- Leads 0.1 mm paper, 70 wide, round a bend and up a receipt printer's platen, and keeps the ribbon off it below the print.
- Datum: x from the middle, y back from the platen's face, z up from the frame's floor; mm.
- Paper enters along the floor through an opening at y +44 to +49, and must turn upwards in front of the platen.
- The platen's feet stand on the floor from x ±35.5 to ±45, with M2 screws at x ±40.3, y +16 and +28.
- A sprung pinch roller, 5 across and 20 long, presses the paper at z 18; its axis is at y −2.6. Its holder spans x ±10.6, z 15.5 to 20.5.
- The ribbon's rear face hangs at y −0.28, from z 25 to 38. The lowest dot is at z 33.5.
- 30,000 a year.

The tightest place settles the thickness. Between the ribbon at 0.28 and the paper's face at 0.1 there is 0.18 mm. A 0.1 mm sheet leaves 0.08 mm; 0.2 mm wouldn't go in. At that thickness it must be hard to keep its shape, so it is stamped from stainless spring strip, 301.

The foot lies under the platen's feet, and the same four screws clamp both. Its tail runs back to y +53, past the opening, so that a new paper end lands on it. A bend of 6 mm radius turns the paper up.

The upright stands 1.2 mm before the platen, which gives a loose paper end room. Above the nip it steps in to the paper's face and forms a lip up to z 32.5, 1 mm below the lowest dot. A 25 × 6.5 mm window lets the pinch roller and its holder through.

The model, in CadQuery:

```python
"""Paper guide. It leads the paper up through the nip, and behind the ribbon.

The platen's face is at y 94 here, and the frame's floor at z 25.
"""

import math
import cadquery as cq

PAPER_T = 0.1
FLOOR = 25
PLATEN_Y = 94
GUIDE_T = 0.1
PAPER_GAP = 1.2
PLATEN_SCREWS = [(x, y) for x in (-40.3, 40.3) for y in (110, 122)]
MASK_Z = (49.4, 57.5)
ROLLER_D = 12
PINCH_D = 5
PINCH_L = 20
NIP = 0.3  # the feed roller, behind the paper, stands so far before the platen's face; PINCH is reckoned as if the paper lay flat
FEED = (PLATEN_Y + ROLLER_D / 2 - NIP, 43)
PINCH = PLATEN_Y - PAPER_T - PINCH_D / 2, FEED[1]
M2_CLEAR = 2.4


def plate(points, start, end, r, plane="XY"):
    """An outline with corners of radius r, extruded square to a plane."""
    outline = cq.Sketch().polygon([*points, points[0]]).vertices().fillet(r)
    return cq.Workplane(plane).workplane(offset=start).placeSketch(outline).extrude(end - start)


def strip(points, t, r, start, end):
    """Sheet of thickness t along a middle line in YZ, bent with the inner radius r."""
    points = [cq.Vector(*p) for p in points]
    along = [(b - a).normalized() for a, b in zip(points, points[1:])]
    across = [cq.Vector(-d.y, d.x) for d in along]
    radius = r + t / 2

    def side(offset):
        """The ends of one face of the sheet, and the three points of each bend between them."""
        bends = []
        for p, u, v, m, n in zip(points[1:], along, along[1:], across, across[1:]):
            half = u.getAngle(v) / 2
            reach = radius * math.tan(half)
            middle = p + (v - u).normalized() * (radius / math.cos(half) - radius)
            bends.append((
                p - u * reach + m * offset,
                middle + (m + n).normalized() * offset,
                p + v * reach + n * offset,
            ))
        return points[0] + across[0] * offset, bends, points[-1] + across[-1] * offset

    first, bends, last = side(t / 2)
    section = cq.Workplane("YZ").workplane(offset=start).moveTo(first.x, first.y)
    for a, b, c in bends:
        section = section.lineTo(a.x, a.y).threePointArc((b.x, b.y), (c.x, c.y))
    section = section.lineTo(last.x, last.y)

    first, bends, last = side(-t / 2)
    section = section.lineTo(last.x, last.y)
    for a, b, c in reversed(bends):
        section = section.lineTo(c.x, c.y).threePointArc((b.x, b.y), (a.x, a.y))
    return section.lineTo(first.x, first.y).close().extrude(end - start)


def mirrored(points):
    return [*points, *[(-x, y) for x, y in reversed(points)]]


y, z, lip = PLATEN_Y - PAPER_GAP - GUIDE_T / 2, FLOOR + GUIDE_T / 2, PLATEN_Y - PAPER_T - GUIDE_T / 2

guide = strip([(y, 34), (y, z), (105, z)], GUIDE_T, 6, -34, 34)
guide = guide.union(
    strip([(y, 33), (y, MASK_Z[0] - 2.6), (lip, MASK_Z[0]), (lip, MASK_Z[1])], GUIDE_T, 1.5, -34, 34)
)
guide = guide.union(
    plate(
        mirrored([(34, 101), (34, 104), (44.5, 104), (44.5, 127), (35.5, 127), (35.5, 147)]),
        FLOOR, FLOOR + GUIDE_T, 0.6,
    )
)
guide = guide.cut(
    plate(
        mirrored([(PINCH_L / 2 + 2.5, PINCH[1] - 3.5), (PINCH_L / 2 + 2.5, PINCH[1] + 3)]),
        -y - 1, 1 - y, 0.6, "XZ",
    )
)
guide = guide.cut(
    cq.Workplane("XY").workplane(offset=FLOOR).pushPoints(PLATEN_SCREWS).circle(M2_CLEAR / 2).extrude(1)
)

result = guide
```
